- Closes the output side of a joint actuator and passes its torque, 105 N m at peak, to a link.
- Datum: the face the link seats on; "in" means toward the gear.
- Link: 8 mm plate with a 56 mm bore; eight M4 screws on an 81 mm circle pass on through to a ring behind the spring.
- Four more M4 screws, at the circle's quarter points, must hold the group together before the link is fitted.
- Torsion spring: 90 mm disc, its face 3 mm in; inside 72 mm it twists and must run clear.
- Crossed roller bearing: inner ring 90 mm bore, its face 15 mm in, to be clamped; a shim behind the ring, lapped to suit, makes it stand 0.03 mm proud for the nip.
- Lip seal running on 96 mm, from 9 to 13 mm in; encoder ring, 96 mm bore, from 1 to 6 mm in.
- Hub bearing 40 x 50 x 6 mm, from 2.5 mm in to 3.5 mm out; its hub ends 3 mm out.
- Grease inside, dry room outside. Eight a year.

Almost every surface here is round and has to run true with the others, so I turn the cap from 7075-T6 and then drill its bolt circle.

A 3 mm flange lies on the spring. From its edge a skirt 3 mm thick reaches back 12 mm over the spring and presses on the roller bearing's inner ring, so the screws that hold the spring also clamp the bearing. The skirt's 96 mm outside is both the seal's track and the encoder ring's seat. Bare 7075-T6 is too soft for that track: it has about 150 HB, and a lip seal wants at least 30 HRC, about 290 HB, or it wears a groove and leaks. So I have this outside hard-anodised 0.03 mm thick, which gives it 350 to 450 HV where 30 HRC is about 300 HV, and then polished to Ra 0.4 µm, with the other fits masked. The layer adds about 0.03 mm to the diameter, so I turn it to 95.97 mm; the model has the finished 96 mm.

In front, a closed boss centres the link. It stands 6.5 mm high, 1.5 mm short of the link's outer face. Its inside holds the hub bearing, and 2 mm of metal closes it, so grease can't leave through the middle.

The four assembly screws are countersunk, because the link lies over them. Their heads sink 2.2 mm into the 3 mm flange. The eight link screws have plain clearance holes; at peak each carries 105 / 0.0405 / 8 = 324 N.

CAD program (CadQuery, mm):

```python
"""Output cap. The link's seat, the brief's datum, is at z = 56; "in" is toward -z."""

import math
import cadquery as cq

CLEARANCE = {2.5: 2.9, 3: 3.4, 4: 4.5, 5: 5.5, 6: 6.6}
SUNK_HEAD = 2.24  # diameters
LEAD_IN = 0.5
SEAT_TIGHT = 0.01
DECK_Z = 26
SPRING_Z, SPRING_T, SPRING_D, SPRING_PCD, SPRING_SCREWS = DECK_Z + 17, 10, 90, 81, 12
SPRING_TOP = SPRING_Z + SPRING_T
ROLLER_BEARING, ROLLER_Z = (90, 106, 8), 33
ROLLER_TOP = ROLLER_Z + ROLLER_BEARING[2]
OUTPUT_SEAL = (96, 104, 4)  # its track is 96 when hard-anodised and polished; turned to 95.97
LINK_FACE_Z = 56
CAP_BOSS_D = 56
CAP_TOP = 62.5
CAP_ANGLES = (0, 90, 180, 270)
LINK_ANGLES = [a for a in range(0, 360, 360 // SPRING_SCREWS) if a not in CAP_ANGLES]
HUB_BEARING = (40, 50, 6)
HUB_BEARING_Z = SPRING_TOP + 0.5


def polar(r, angle):
    return r * math.cos(math.radians(angle)), r * math.sin(math.radians(angle))


def ring_of(pcd, angles):
    """Points on a bolt circle at the angles given."""
    return [polar(pcd / 2, a) for a in angles]


def chamfered(profile):
    """A turned profile, (r, z) or (r, z, chamfer), as plain points."""
    out = []
    for k, (r, z, *size) in enumerate(profile):
        for q in (profile[k - 1], profile[(k + 1) % len(profile)]) if size else ():
            f = size[0] / math.dist((r, z), q[:2])
            out.append((r + (q[0] - r) * f, z + (q[1] - z) * f))
        if not size:
            out.append((r, z))
    return out


def turned(profile):
    return cq.Workplane("XZ").polyline(chamfered(profile)).close().revolve(360, (0, 0, 0), (0, 1, 0))


HUB_BEARING_TOP = HUB_BEARING_Z + HUB_BEARING[2]
OUTPUT_CAP = [(0, HUB_BEARING_TOP + 1), (23.5, HUB_BEARING_TOP + 1), (23.5, HUB_BEARING_TOP), ((HUB_BEARING[1] - SEAT_TIGHT) / 2, HUB_BEARING_TOP), ((HUB_BEARING[1] - SEAT_TIGHT) / 2, HUB_BEARING_Z, LEAD_IN), (36, HUB_BEARING_Z), (36, SPRING_TOP),
              (SPRING_D / 2 + 0.005, SPRING_TOP), (SPRING_D / 2 + 0.005, ROLLER_TOP, LEAD_IN), (OUTPUT_SEAL[0] / 2, ROLLER_TOP, LEAD_IN), (OUTPUT_SEAL[0] / 2, LINK_FACE_Z, LEAD_IN),
              (CAP_BOSS_D / 2 - 0.02, LINK_FACE_Z), (CAP_BOSS_D / 2 - 0.02, CAP_TOP, LEAD_IN), (0, CAP_TOP)]

link_face = cq.Workplane("XY", origin=(0, 0, LINK_FACE_Z))

cap = (
    turned(OUTPUT_CAP)
    .copyWorkplane(link_face)
    .pushPoints(ring_of(SPRING_PCD, CAP_ANGLES))
    .cskHole(CLEARANCE[4], SUNK_HEAD * 4, 90)
    .copyWorkplane(link_face)
    .pushPoints(ring_of(SPRING_PCD, LINK_ANGLES))
    .hole(CLEARANCE[4])
)

result = cap
```
